Behind the frame of a sorting grapple hangs a hydraulic motor that needs protection from rubble. Measure from the rear plate's outer face and from the underside of the deck above it.

The motor's axis is upright, 49.5 mm out from the plate. Its flange has a radius of 47 mm, and its body ends 156 mm below the deck. Its mounting block, just under the deck, reaches 68 mm to each side of the middle. The deck itself covers the first 104 mm out from the plate.

Four M8 threads are ready in the plate: 97 mm to each side of the middle, 35 and 140 mm below the deck. The cover is knocked against walls and heaps when the grapple turns. Water must not stand in it, and a fitter must be able to take it off from behind. Quantity: 120 a year.

The deck already closes the top, so the cover needs only a back, two sides and a floor. One blank of 3 mm S235 gives all of them by folding, without welds. It is laser cut, folded and painted. The feet are folded first, then the sides and the floor flap.

Outside it is 156 mm wide, 107 mm deep and 160 mm high. Inside, that leaves 7 mm beside the mounting block and 7.5 mm behind the motor's flange. The floor passes 6 mm under the motor's end.

The floor flap stops 12 mm short of the frame plate, and this gap lets water and grit out. The upper edge stays 5 mm below the deck.

The sides turn outward into full-height feet with four 10 mm holes. These are wide for M8, because four folds lie between the holes on one side and those on the other.

The model, in FreeCAD:

```python
"""Motor cover. Lies with its feet on z = 0 and its flap at y = 0"""

import math
import FreeCAD as App
import Part
from FreeCAD import Vector

SHEET_HOLE_D = 10  # M8, with room for the folds' scatter
COVER_T, COVER_HALF, COVER_DEEP, COVER_Z, COVER_H, COVER_FOOT, COVER_FLAP = 3, 78, 107, 305, 160, 32, 95
COVER_SCREWS = [(x, z) for x in (-97, 97) for z in (330, 435)]


def fold(t, leg):
    """Section of sheet that leaves the origin along +X, under z = 0, and turns down on an inside radius of t to end at z = -leg."""
    s = math.sqrt(0.5)
    outer = Part.Arc(Vector(0, 0, 0), Vector(2 * t * s, 0, 2 * t * s - 2 * t), Vector(2 * t, 0, -2 * t))
    inner = Part.Arc(Vector(t, 0, -2 * t), Vector(t * s, 0, t * s - 2 * t), Vector(0, 0, -t))
    return Part.Face(Part.Wire([
        outer.toShape(),
        Part.LineSegment(Vector(2 * t, 0, -2 * t), Vector(2 * t, 0, -leg)).toShape(),
        Part.LineSegment(Vector(2 * t, 0, -leg), Vector(t, 0, -leg)).toShape(),
        Part.LineSegment(Vector(t, 0, -leg), Vector(t, 0, -2 * t)).toShape(),
        inner.toShape(),
        Part.LineSegment(Vector(0, 0, -t), Vector(0, 0, 0)).toShape(),
    ]))


t, half = COVER_T, COVER_HALF - 2 * COVER_T
length = COVER_H - 2 * t
top = Part.makeBox(2 * half, length, t, Vector(-half, 2 * t, COVER_DEEP - t))

wall = fold(t, COVER_DEEP - 2 * t)
wall = wall.translated(Vector(half, 2 * t, COVER_DEEP)).extrude(Vector(0, length, 0))

# The wall turns outward again, to lie on z = 0
foot = fold(t, COVER_FOOT + t).rotated(Vector(0, 0, 0), Vector(1, 0, -1), 180)
foot = foot.translated(Vector(half + t, 2 * t, 2 * t)).extrude(Vector(0, length, 0))

flap = fold(t, COVER_FLAP).rotated(Vector(0, 0, 0), Vector(0, 0, 1), -90)
flap = flap.translated(Vector(-half, 2 * t, COVER_DEEP)).extrude(Vector(2 * half, 0, 0))

sides = [wall, foot] + [s.mirror(Vector(0, 0, 0), Vector(1, 0, 0)) for s in (wall, foot)]
cover = top.multiFuse(sides + [flap]).removeSplitter()

for x, z in COVER_SCREWS:
    cover = cover.cut(Part.makeCylinder(SHEET_HOLE_D / 2, t + 2, Vector(x, z - COVER_Z, -1)))

result = cover
Part.show(result)
```
